A gripper is bolted to a robot's last joint through this part. Heights count from the reducer's output face, and the tool face is at 30 mm. Grippers need a 58 g6 pilot, a 12 H7 centre hole 6 mm deep, six M4 threads on a 50 mm circle and a 5 H7 pin hole on a 40 mm circle. On the joint's side there is a 51 mm spigot up to 5 mm, with an 18 mm hub up to 10 mm. Eight M3 threads lie on a 34 mm circle, with a 3 mm pin on the same circle. A lip seal runs on a 72 mm diameter from −5 to −1 mm. The load is 5 kg, 150 mm ahead, and 23 N m of peak torque. Coolant is constant, grippers change often, and the joint's zero must be visible from outside. 500 a year.

The M4 threads are used at every gripper change and a seal runs on the rim, both in coolant. Stainless 303 resists that and cuts well, so the piece is turned from bar and then drilled.

A 72 mm collar is the seal's track, and a skirt 3 mm thick reaches back to −5.5 mm. The 58 mm pilot stands 17 mm ahead of the collar. The eight M3 screws go in from the tool face, so the joint stays closed while the flange is fitted. Their heads sit 14 mm deep in 6 mm holes, on 11 mm of steel. Peak torque on the 17 mm radius is 1,350 N, so at a friction of 0.15 each screw must clamp with 1.1 kN, about half of what an M3 stainless screw bears. Their heads need seals of their own.

A slot 4.8 mm wide and 1 mm deep marks zero. It stops short of the seal's track.

The part in build123d (millimetres):

```python
"""Tool flange. z = 0 lies 19 mm behind the reducer's output face, and +z points to the gripper."""

from typing import NamedTuple
from build123d import *

J2_Z = 258  # shoulder axis above the floor
UPPER_ARM = 330  # J2 to J3
FOREARM = 320  # J3 to J5
WRIST_OFFSET = 125  # J6 beside J4
HAND = 135  # J5 to the tool face
J3_Z = J2_Z + UPPER_ARM
LEAD_IN, EDGE = 0.5, 0.3  # chamfers: where a piece goes in, and on other turned edges
SLIP = 0.015
CLOSE = 0.01
THIN_PLATE = 1.52
BOARD = 1.6
PITCH = {2: 0.4, 2.5: 0.45, 3: 0.5, 4: 0.7, 12: 1.5}
CLEAR = {2.5: 2.9, 3: 3.4, 4: 4.5}
DOWEL_HOLE = 3.02
POINT = 0.3  # a drill's point, by its diameter
OUTPUT_FLANGE = 5
OUTPUT_HUB = 5
BEARING_WIDTH = 7
BEARING_SINK = 1.5
BRAKE_LENGTH = 15
CODE_DISC = 1.5
READ_GAP = 1.3  # from a ring to the board: a sensor of 0.9, and 0.4 of air
SHIM = 0.9
BOARD_POST = 8
SPIDER_POST = 6
TUBE_WALL = 2
TUBE_STEP = 0.5
BUSH_LIP = 2
GRUB = (2, 4)


class Board(NamedTuple):
    name: str
    d: float
    bore: float
    posts: float  # bolt circle
    plugs: float  # radius of its two plugs
    notch: float  # radius to which the leads' notch goes
    disc: float  # of the code rings
    tracks: float  # radius midway between their two tracks, where the sensors lie
    pole_pairs: int  # on the outer, master track; the inner has one less

    master = property(lambda b: b.tracks + 1.8)  # radius of that track


SMALL_BOARD = Board("small", 57, 20, 50, 22.5, 21, 34.5, 13.5, 32)


class Size(NamedTuple):
    size: int
    flange: tuple  # reducer: diameter, thickness, bolt circle, screws, thread, screw length
    body: tuple  # diameter, depth below the seat
    output: tuple  # height of the face, diameter, bolt circle, screws, thread, screw length
    input: tuple  # height of its end, diameter, bolt circle, shaft, bore
    motor: tuple  # stator, stack, end winding, air gap's diameter, rotor's bore
    bearing: tuple  # journal, outside
    hollow: float  # the rotor shaft's bore, which lets its screws pass
    carrier: float
    brake: float
    tube: float  # the cable tube's seats, in the output flange and under the code ring
    hole: float  # cable hole in the driven link
    wall: float  # the driven link under the output screws
    board: Board

    out = property(lambda s: s.output[0])
    pilot = property(lambda s: s.output[1] + 6)  # the output flange in the driven link
    seal_z = property(lambda s: s.out - 7)
    heads = property(lambda s: s.out + OUTPUT_FLANGE + s.wall)
    pad = property(lambda s: s.output[2] / 2 + s.output[4] - 0.2)  # radius of the face under those heads
    stack_top = property(lambda s: s.input[0] - 1.5)
    stack_foot = property(lambda s: s.stack_top - s.motor[1])
    end_wall = property(lambda s: s.stack_foot - s.motor[2] - 2.5)
    rear = property(lambda s: s.end_wall - BEARING_WIDTH - BEARING_SINK)
    brake_rear = property(lambda s: s.rear - BRAKE_LENGTH)
    brake_pcd = property(lambda s: s.brake - 7)
    flats = property(lambda s: s.bearing[0] - 1.4)
    board_front = property(lambda s: s.brake_rear - BOARD_POST)
    board_rear = property(lambda s: s.board_front - BOARD)
    plate_front = property(lambda s: s.board_rear - BOARD_POST)
    plate_rear = property(lambda s: s.plate_front - THIN_PLATE)
    spider_rear = property(lambda s: s.plate_rear - SPIDER_POST - THIN_PLATE)
    tail = property(lambda s: s.spider_rear - BUSH_LIP)
    motor_hub = property(lambda s: s.flats + 2 * GRUB[1] + 0.4)  # of the code rings
    output_hub = property(lambda s: s.tube + 2 * GRUB[1] + 1)
    motor_shim = property(lambda s: (s.hollow, s.flats - 0.1))  # bore and outside
    output_shim = property(lambda s: (s.tube + 0.2, s.tube + 2))
    nose = property(lambda s: s.out + OUTPUT_FLANGE + OUTPUT_HUB)
    hub = property(lambda s: s.tube / 2 + 3)  # radii of the output flange's hub, and of the lip on which the tube stops
    mouth = property(lambda s: s.way + 0.5)
    way = property(lambda s: s.tube / 2 + TUBE_STEP - TUBE_WALL)  # radii of the tube's bore, and of its flat and its tail bush
    tail_seat = property(lambda s: s.tube / 2 - TUBE_STEP)
    tube_stop = property(lambda s: s.nose - 2)
    ring_stop = property(lambda s: s.board_rear - READ_GAP + SHIM)  # the tube's shoulder and the rotor shaft's end, on which the code rings' shims lie
    shaft_end = property(lambda s: s.board_front + READ_GAP + CODE_DISC + SHIM)
    tube_end = property(lambda s: s.plate_rear - 1.5)
    window = property(lambda s: max(s.motor[0] / 2 - 5, s.bearing[1] / 2 + 1.5))  # radii at which the leads' window begins, and at which they pass the brake
    lead = property(lambda s: s.motor[0] / 2 + 0.5)
    socket = property(lambda s: s.carrier / 2 - 6)


SIZE_14 = Size(14, (74, 7, 64, 8, 3, 20), (54, 26), (19, 45, 34, 8, 3, 20), (-32.5, 27, 20.5, 18, 14), (50, 8, 4, 38, 32), (30, 42), 26.5, 58, 57, 12, 19, 11, SMALL_BOARD)


class Joint(NamedTuple):
    name: str
    size: Size
    ratio: int
    at: Location
    holder: str  # the body that carries the motor
    driven: str  # the body on the output
    range: tuple  # from the pose as drawn
    speed: int
    torque: tuple  # N m: the reducer's at 2000 rpm and its largest average; the joint's rated, which is motor x ratio x 0.65 or that average; the peak
    bush: int = 0  # bore of the harness bush behind it


def frame(origin, z, x):
    return Plane(origin, x_dir=x, z_dir=z).location


X = Vector(1, 0, 0)
Z = Vector(0, 0, 1)
J6_CLOCK = -30  # turns the end plate's bay toward the lines from J5
J6 = Joint("J6", SIZE_14, 80, frame((FOREARM, -WRIST_OFFSET, J3_Z - 86), -Z, X.rotate(Axis.Z, J6_CLOCK)), "wrist", "flange", (-360, 360), 600, (7.8, 11, 11, 23))
COLLAR = (13.5, 32, 72)
TOOL_FACE = HAND - (J3_Z - J6.at.position.Z)
TOOL_PILOT, TOOL_BORE, TOOL_DOWEL = 58, (12, 6), (5, 6, 40)
TOOL_THREADS = (4, 11, 50, 6)  # M4 x 11 on 50, six
TOOL_SINK = 6
MARK_WIDTH = 4.8
MARK_DEPTH = 1
COLLAR_MARK = (20.7, 23)  # it stops short of the seal's lip


def eased(corners):
    """An outline whose corners (r, z, chamfer) are broken."""
    points = []
    for k, (r, z, *edge) in enumerate(corners):
        here = Vector(r, z)
        ways = [Vector(corners[n][:2]) - here for n in (k - 1, (k + 1) % len(corners))]
        points += [here + way.normalized() * edge[0] for way in ways] if edge else [here]
    return [(round(p.X, 4), round(p.Y, 4)) for p in points]


def half_section(corners):
    """The face that turns about z into a round piece."""
    return Face(Wire.make_polygon([(r, 0, z) for r, z in eased(corners)]))


def spun(*corners):
    return Solid.revolve(half_section(corners), 360, Axis.Z)


def drilled(d, depth, pilot, beyond):
    """A blind hole below the origin: finished to depth."""
    end = -depth - beyond
    return spun((0, 1), (d / 2, 1), (d / 2, -depth), (pilot / 2, -depth), (pilot / 2, end), (0, end - POINT * pilot))


def tapped(m, depth):
    return drilled(m, depth, m - PITCH[m], 2 * PITCH[m])


def reamed(d, depth):
    return drilled(d, depth, round(d) - 0.2, 1)


def circle_of(pcd, count, start=None, z=0):
    """Places on a bolt circle; unless told otherwise, a dowel at angle 0 falls between two of them."""
    start = 180 / count if start is None else start
    return [Pos(0, 0, z) * Rot(0, 0, start + 360 * k / count) * Pos(pcd / 2, 0, 0) for k in range(count)]


FLIP = Rot(180, 0, 0)


def tool_flange_section():
    (low, high, d), s, (bore, depth) = COLLAR, J6.size, TOOL_BORE
    return [(d / 2 - SLIP, low, LEAD_IN), (d / 2 - SLIP, high, EDGE), (TOOL_PILOT / 2 - CLOSE, high), (TOOL_PILOT / 2 - CLOSE, TOOL_FACE, LEAD_IN), (bore / 2, TOOL_FACE, LEAD_IN), (bore / 2, TOOL_FACE - depth), (0, TOOL_FACE - depth),
            (0, s.nose + 1), (s.hole / 2, s.nose + 1), (s.hole / 2, s.out + OUTPUT_FLANGE), (s.pilot / 2, s.out + OUTPUT_FLANGE), (s.pilot / 2, s.out, LEAD_IN), (d / 2 - 3, s.out), (d / 2 - 3, low)]


MARK_WAY = X.rotate(Axis.Z, 90 + J6_CLOCK)  # -y, as J6's cartridge lies


def zero_mark(d, ends):
    with BuildPart() as slot:
        with BuildSketch(Plane(MARK_WAY * (d / 2 - MARK_DEPTH), x_dir=Z, z_dir=MARK_WAY)):
            with Locations((sum(ends) / 2, 0)):
                SlotCenterToCenter(ends[1] - ends[0], MARK_WIDTH)
        extrude(amount=2 * MARK_DEPTH)
    return slot.part


s, (m, depth, pcd, count) = J6.size, TOOL_THREADS
with BuildPart() as flange:
    revolve(half_section(tool_flange_section()), Axis.Z)
    with Locations(*circle_of(s.output[2], s.output[3], z=TOOL_FACE)):
        CounterBoreHole(CLEAR[s.output[4]] / 2, TOOL_SINK / 2, TOOL_FACE - s.heads, TOOL_FACE - s.out - 2)
    with Locations(*circle_of(pcd, count, z=TOOL_FACE)):
        add(tapped(m, depth), mode=Mode.SUBTRACT)
    with Locations((-TOOL_DOWEL[2] / 2, 0, TOOL_FACE)):
        add(reamed(*TOOL_DOWEL[:2]), mode=Mode.SUBTRACT)
    with Locations(Pos(s.output[2] / 2, 0, s.out + OUTPUT_FLANGE) * FLIP):
        add(reamed(DOWEL_HOLE, 6), mode=Mode.SUBTRACT)
    add(zero_mark(COLLAR[2], COLLAR_MARK), mode=Mode.SUBTRACT)

result = flange.part
```
